- Carries and insulates the coil of a 24 V brake magnet.
- It sits in a ring-shaped room in iron: 39.2 mm inside, 53.4 mm outside, 17.5 mm deep, open at the top. Datum: the room's floor.
- Winding: 740 turns of 0.3 mm enamelled wire, wound by machine before the spool goes in.
- A two-way header, 6.5 mm wide, 4.6 high and 9 long, must be carried just above the floor, from 29 to 38 mm from the axis. It leaves the iron through a slot 7.5 mm wide, open to the top.
- The coil reaches about 130 °C; spool and coil are bonded in.
- 20,000 a year.

The room is narrow and the copper needs most of it, so the spool is all thin wall: cheeks of 0.8 mm and a core of 0.8 to 1 mm, in glass-filled PBT that stays stiff at 130 °C. It clears the iron by 0.15 mm on each side and is 17 mm long in a depth of 17.5.

That leaves a winding space about 5.5 mm high and 15.1 mm long. The bare copper, 740 × 0.071 = 52 mm², fills some 62 % of it, which calls for neat layers. The cheeks thicken toward the core by 0.15 mm, the draft for the two slides that form the winding space.

On the bottom cheek a tongue 7 mm wide runs out to 35 mm radius. The header is bonded on it, and spool, coil and header then slide down the slot together. The bore widens by 0.2 mm a side toward the bottom, which is its draft and helps it find the iron pole.

CAD program (OpenSCAD, mm):

```openscad
// Brake spool. A tongue on its bottom cheek, at z = 0, carries the header.

$fn = 180;

WINDOW_IN = 19.6;
WINDOW_OUT = 26.7;
SPOOL_T = 0.8;
SPOOL_PLAY = 0.15;
SPOOL_L = 17;
TONGUE_W = 7;
TONGUE_R = 35;

SPOOL_IN = WINDOW_IN + SPOOL_PLAY;
SPOOL_OUT = WINDOW_OUT - SPOOL_PLAY;
SPOOL_CORE = SPOOL_IN + SPOOL_T + 0.2;
SPOOL_CHEEK = SPOOL_T + 0.15;

module rounded_rectangle(size, r) {
    offset(r = r) offset(delta = -r) square(size);
}

module spool() {
    rotate_extrude()
        polygon([
            [SPOOL_IN + 0.2, 0],
            [SPOOL_OUT, 0],
            [SPOOL_OUT, SPOOL_T],
            [SPOOL_CORE, SPOOL_CHEEK],
            [SPOOL_CORE, SPOOL_L - SPOOL_CHEEK],
            [SPOOL_OUT, SPOOL_L - SPOOL_T],
            [SPOOL_OUT, SPOOL_L],
            [SPOOL_IN, SPOOL_L]
        ]);
}

module tongue() {
    linear_extrude(SPOOL_T)
        translate([-TONGUE_W / 2, SPOOL_CORE + 2])
            rounded_rectangle([TONGUE_W, TONGUE_R - SPOOL_CORE - 2], 0.5);
}

union() {
    spool();
    tongue();
}
```
